- Two of these, side by side on a roller arm, hold the rod end of the cylinder that closes the arm on a tree.
- Datum: the axis of the 25 mm cylinder pin.
- The arm's flat outer flank, 8 mm steel, runs 34.5 mm from that axis. It becomes round 36 mm below the pin's level along the flank.
- The cylinder's eye is 34 mm wide with a radius of 25.5 mm, and swings between the pair.
- The cylinder pushes with 31.4 kN, shared by the two.
- The pin must not turn. An M8 screw, 21 mm from its axis on the arm's side, catches its head.
- Branches slide past. 800 a year.

Each lug takes half the push: 15,700 / (25 × 20) = 31 MPa on the hole in 20 mm plate. That is low enough for S355 without a bush, since the pin stands still here and the cylinder's eye turns on it.

The foot is 62 mm long and lies wholly on the flat part of the flank, so it is a straight cut and a straight weld. From there the outline runs out round the pin with corners of R24, and leaves at least 13 mm between the pin's hole and the edge. Branches find no point to catch on.

Laser cutting gives the shape. The pin's hole and the M8 hole are drilled in a jig after welding, because two lugs welded on separately would never line up by themselves. Set 36 mm apart, the pair leaves the eye 1 mm on each side.

CAD program (CadQuery, mm):

```python
"""Eye lug, drawn where it sits on the right arm: the origin is that of the whole head, x runs to the right and y up.

The pin's axis is at (455, 716), and the arm's flank leans 22 degrees from the upright, its top toward -x.
"""

import math
import cadquery as cq

ARM_PIN, KNIFE_PIN, SMALL_PIN, EYE_PIN, CLEVIS_PIN = 50, 40, 30, 25, 16
PIN_HEADS = {CLEVIS_PIN: (25, 4.5), EYE_PIN: (36, 6), SMALL_PIN: (48, 12), KNIFE_PIN: (52, 8), ARM_PIN: (64, 10)}
ARM, ROLLER = (278, 891), (288, 610)
HUB_WRAP = 56
ARM_R = 152
BAND_T = 8
ARM_EYE = (455, 716)
LUG_T = 20
EYE_LOCK_ANGLES = (180, 200)


def polar(r, angle, about=(0, 0)):
    return (about[0] + r * math.cos(math.radians(angle)), about[1] + r * math.sin(math.radians(angle)))


def heading(a, b):
    return math.degrees(math.atan2(b[1] - a[1], b[0] - a[0]))


def lock_reach(d):
    """The head of a screw stands in a notch of the pin's head, so far from its axis, and keeps it from turning."""
    return PIN_HEADS[d][0] / 2 + 3


EYE_LOCK = polar(lock_reach(EYE_PIN), EYE_LOCK_ANGLES[1], ARM_EYE)
BAND_START = heading(ARM, ROLLER) + math.degrees(math.acos((HUB_WRAP - ARM_R) / math.dist(ARM, ROLLER)))  # the normal of the arm's outer flank


def arm_flank(r, along):
    """A point on the straight outer flank, so far from where it leaves the round end."""
    return polar(along, BAND_START + 90, polar(r, BAND_START, ROLLER))


lug = (
    cq.Workplane("XY")
    .polyline([
        arm_flank(ARM_R + BAND_T, 0),
        polar(36, BAND_START - 42, ARM_EYE),
        polar(36, BAND_START + 45, ARM_EYE),
        arm_flank(ARM_R + BAND_T, 62),
    ])
    .close()
    .extrude(LUG_T)
    .edges("|Z")
    .filter(lambda e: e.Center().x > ARM_EYE[0])
    .fillet(24)
    .faces(">Z")
    .workplane(origin=(0, 0, 0))
    .pushPoints([ARM_EYE])
    .hole(EYE_PIN)
    .pushPoints([EYE_LOCK])
    .hole(8)
)

result = lug
```
